A small floor-cleaning robot wipes the floor behind its suction slot. This part is the wiping pad under its tail.

Datum: the robot's centre, y to the rear, heights from the floor.

- It hangs from two patches of hook tape, each 22 mm square, centred at x = ±33, y = 59. The hooks face down at z = 8.
- It must touch the floor without lifting the rear wheels.
- The openings for the wheels' pins begin at x = ±47.6.
- Ahead of it, brushes sweep circles of 57 mm radius about (±83, -34).
- The user pulls it off by hand, often, and it gets damp and dirty.
- 200,000 a year, at the lowest price.

The pad must cling to hooks, wipe, and yield under the robot's light weight. Felt does all three in one layer, and die-cutting needs only a simple knife.

It is 8 mm thick, the whole gap from hooks to floor. Being soft, it gives way where the floor is uneven, so the wheels stay down.

The width of 92 mm leaves 1.6 mm to the pin openings on each side. The length of 56 mm, centred on the patches, puts the front edge at y = 31. The brushes reach back to y = 23 at most, so they stay clear of it. Both patches are covered whole, with 2 mm to spare at their outer edges.

Corners of 6 mm radius leave no sharp tip to fold under or fray.

CAD program (CadQuery, mm):

```python
"""Mop pad, built about its own centre, which lies at x = 0, y = 59 from the robot's centre; z = 0 is the floor."""

import cadquery as cq

MOP_W = 92
MOP_L = 56
MOP_R = 6
MOP_T = 8

result = cq.Workplane("XY").rect(MOP_W, MOP_L).extrude(MOP_T).edges("|Z").fillet(MOP_R)
```
